When the gripper opens, its worm pushes backward with 1.3 kN at the stop, and 2.4 kN if the jaws are blocked. The small ball bearing behind it must not take that on its balls. Design the piece that leads the thrust around them.

It stands still in a 19 mm bore. From the worm's shoulder to the bearing's face there are 6 mm. The worm's journal is 8 across and turns slowly, under 50 rpm. The shoulder is only 10 across, with a 0.3 chamfer. A hard washer, 8 × 14 × 1.2, lies against the shoulder and turns with the worm. The 8 × 19 × 6 bearing may be touched only on its outer ring, outside a diameter of 15; a circlip holds that ring from behind. In front, outside the washer, sits a plastic spacer. The space is dry and greased once, at assembly. One per vehicle: 60 a year.

The hard washer slides on this piece under high load at low speed with old grease, which suits phosphor bronze. It is turned from drawn bar.

The ring fills the 6 mm gap and is 18.8 across, loose in its bore. An 8.5 hole clears the journal. The front has a recess 15 across and 1.2 deep, so the washer lies flush inside it. The worm's shoulder backs the washer only out to 9.4 across. Taken at 45° through 1.2 mm of washer, the load spreads to 11.8, so it bears on about 53 mm², not on the washer's whole face. That gives 25 MPa at the stop and 46 MPa with blocked jaws, when the worm hardly turns. Drawn phosphor bronze carries both, as it yields only above 250 MPa.

The rear has the same recess. There it keeps the ring off the bearing's inner ring and leaves an outer rim of about 83 mm² to press on the outer one, with 29 MPa at most. Since both ends are alike, the ring cannot be fitted the wrong way round. A web 3.6 thick joins the two.

The part in build123d (millimetres):

```python
"""Thrust ring."""

from functools import cache
from build123d import *

LEAD_IN = (0.7, 1.2)  # of a drilled bore that an O-ring enters: 30 degrees, and wider than the ring
BEARING_698 = (8, 19, 6)
WORM_BEARING_AT = -55
THRUST_RING, THRUST_WASHER = 6, (8.04, 14, 1.2)  # the ring's length; a spring-hard DIN 988 supporting ring


def chamfered(points):
    """Corners (r, z) or (r, z, chamfer) with the chamfers cut."""
    out = []
    for before, here, after in zip([points[-1], *points], points, [*points[1:], points[0]]):
        at = Vector(*here[:2])
        ways = [(Vector(*p[:2]) - at).normalized() * here[2] for p in (before, after)] if len(here) > 2 else [Vector()]
        out += [((at + way).X, (at + way).Y) for way in ways]
    return out


def section(points):
    """The half section of a turned piece."""
    return Face(Wire.make_polygon([(r, 0, z) for r, z in chamfered(points)]))


def cutters(holes):
    """The room that holes take; threads stand at their major diameter."""
    solids = []
    for h in holes:
        r, point = h.d / 2, 0 if h.kind == "flat" else 0.3 * h.d
        wide, deep = LEAD_IN if h.lead_in else [max(0, h.sink / 2 - r)] * 2
        mouth = [(h.tap / 2, 0), (h.tap / 2, h.thread), (r, h.thread)] if h.tap else [(r + wide, 0), (r, deep)]
        corners = list(dict.fromkeys([(0, 0), *mouth, (r, h.depth), (0, h.depth + point)]))
        solids.append(Solid.revolve(Plane(h.at, z_dir=h.along) * section(corners), 360, Axis(h.at, h.along)))
    return solids


def turned(points, holes=()):
    """A revolved piece with its holes."""
    with BuildPart() as part:
        revolve(section(points), Axis.Z)
        if holes:
            add(cutters(holes), mode=Mode.SUBTRACT)
    return part.part


WORM_SEAT_R = BEARING_698[1] / 2
THRUST_RING_AT = WORM_BEARING_AT + BEARING_698[2]
WORM_SHOULDER = THRUST_RING_AT + THRUST_RING
JOURNAL_R = BEARING_698[0] / 2
THRUST_BORE_R, THRUST_RECESS_R = JOURNAL_R + 0.25, THRUST_WASHER[1] / 2 + 0.5
THRUST_FACES = (THRUST_RING_AT + THRUST_WASHER[2], WORM_SHOULDER - THRUST_WASHER[2])
THRUST_RING_SECTION = [(THRUST_BORE_R, THRUST_FACES[0]), (THRUST_RECESS_R, THRUST_FACES[0]), (THRUST_RECESS_R, THRUST_RING_AT), (WORM_SEAT_R - 0.1, THRUST_RING_AT, 0.3),
                       (WORM_SEAT_R - 0.1, WORM_SHOULDER, 0.3), (THRUST_RECESS_R, WORM_SHOULDER), (THRUST_RECESS_R, THRUST_FACES[1]), (THRUST_BORE_R, THRUST_FACES[1])]


@cache
def make_thrust_ring():
    """Greased, and alike at both ends. It takes the worm's opening thrust past the bearing's balls, to its outer ring and the circlip.
    z runs forward along the worm: the bearing's face is at -49, the worm's shoulder at -43."""
    return turned(THRUST_RING_SECTION)


result = make_thrust_ring()
```
